The torch of a cutting table bolts to this part, which straddles a moving block and the fixed sheet cover over it. Take z from the two feet it stands on, y from the centreline, x from the upper end of the block, which is 72 mm long.

The feet reach from y ±49.5 to ±64. Through each come M4 screws at x 12 and 60, rising 9.7 mm above the foot, and a 4 mm dowel at x 36, rising 10 mm. All are at y ±58.5. The cover between the feet reaches z 32.5 and y ±51, and must not be touched.

The torch holder takes four M6 screws on a 25 mm square that stands on its corner, centred at x 36. It weighs 5 kg with its hose. When the torch hits the sheet, 1,131 N acts along x at the holder's face. That face may be 55 mm up at most. Spatter and dust; 600 a year.

A channel open toward the feet bridges the cover with one constant section, so I have it extruded in 6063-T6, saw it to 73 mm and mill the legs, the tool face and the ends, which brings it to 72 mm.

It is 127 wide and 45 high with 9 mm walls. Inside, that leaves 3.5 mm over the cover and 3.5 beside it. The 9 mm top also gives the M6 threads nearly one and a half diameters. They go right through, with 7 mm mouths, so the holder's screws may reach in 12 mm at most: at 12.5 they touch the cover.

At a stall the two dowels can take the whole shear: 1,131 / (2 × 12.6) = 45 MPa. Their holes are a 4.02 mm slip fit, so the saddle comes off its pins. The force also tips the saddle with 1,131 × 0.045 = 51 N m. About the end of the legs, 60 mm from the far screws, that is 850 N, or 425 N for each of two M4. Their threads are 11.5 deep. The finish is gold anodising.

CAD program (CadQuery, mm):

```python
"""Saddle. x and y are the brief's; z = 0 lies 3 mm above the feet."""

import math
import cadquery as cq

PITCH = {3: 0.5, 4: 0.7, 6: 1}  # metric coarse threads
DOWEL_D = 4
DOWEL_SLIP = 4.02
CARRIAGE_L = 72
FOOT_TOP = -3
PROFILE_R = 0.5
SADDLE_W, SADDLE_H, SADDLE_WALL, SADDLE_R = 127, 45, 9, 2
SADDLE_TOP = FOOT_TOP + SADDLE_H
LEG_Y, LEG_SCREW_X, LEG_THREAD, LEG_DOWEL_IN = 58.5, (12, CARRIAGE_L - 12), 11.5, 10
LEG_SCREWS = [(x, s * LEG_Y) for s in (-1, 1) for x in LEG_SCREW_X]
LEG_DOWELS = [(CARRIAGE_L / 2, s * LEG_Y) for s in (-1, 1)]
TOOL_SQUARE, TOOL_MOUTH = 25, 7  # tool face: four M6 on a square that stands on its corner
TOOL_HOLES = [(CARRIAGE_L / 2 + i * TOOL_SQUARE / math.sqrt(2), j * TOOL_SQUARE / math.sqrt(2)) for i, j in ((1, 0), (0, 1), (-1, 0), (0, -1))]


def under_feet(body, points):
    """Points in the underside of the legs, looking down."""
    return body.faces("<Z").workplane(origin=(0, 0, 0)).pushPoints(points)


def tapped_hole(body, points, d, depth):
    """A blind thread, drilled three pitches deeper."""
    body = under_feet(body, points).hole(d, depth)
    return under_feet(body, points).hole(d - PITCH[d], depth + 3 * PITCH[d])


def dowel_hole(body, points, depth):
    body = under_feet(body, points).cskHole(DOWEL_SLIP, DOWEL_SLIP + 2 * 0.3, 90, depth + 1)
    return under_feet(body, points).hole(DOWEL_D - 0.2, depth + 2.5)


def saddle_section(stock=0):
    """Corners (y, z) of the saddle's channel; stock lies on the tool face and under the legs."""
    outer, inner = SADDLE_W / 2, SADDLE_W / 2 - SADDLE_WALL
    half = [(inner, SADDLE_TOP - SADDLE_WALL), (inner, FOOT_TOP - stock), (outer, FOOT_TOP - stock), (outer, SADDLE_TOP + stock)]
    return half + [(-y, z) for y, z in half[::-1]]


saddle = (
    cq.Workplane("YZ")
    .polyline(saddle_section())
    .close()
    .extrude(CARRIAGE_L)
    .edges("|X and (not <Z) and (not >Z)")
    .fillet(PROFILE_R)
    .edges("|X and >Z")
    .fillet(SADDLE_R)
    .faces(">Z")
    .workplane(origin=(0, 0, 0))
    .pushPoints(TOOL_HOLES)
    .cskHole(6, TOOL_MOUTH, 90, SADDLE_WALL)
)
saddle = tapped_hole(saddle, LEG_SCREWS, 4, LEG_THREAD)
saddle = dowel_hole(saddle, LEG_DOWELS, LEG_DOWEL_IN)

result = saddle
```
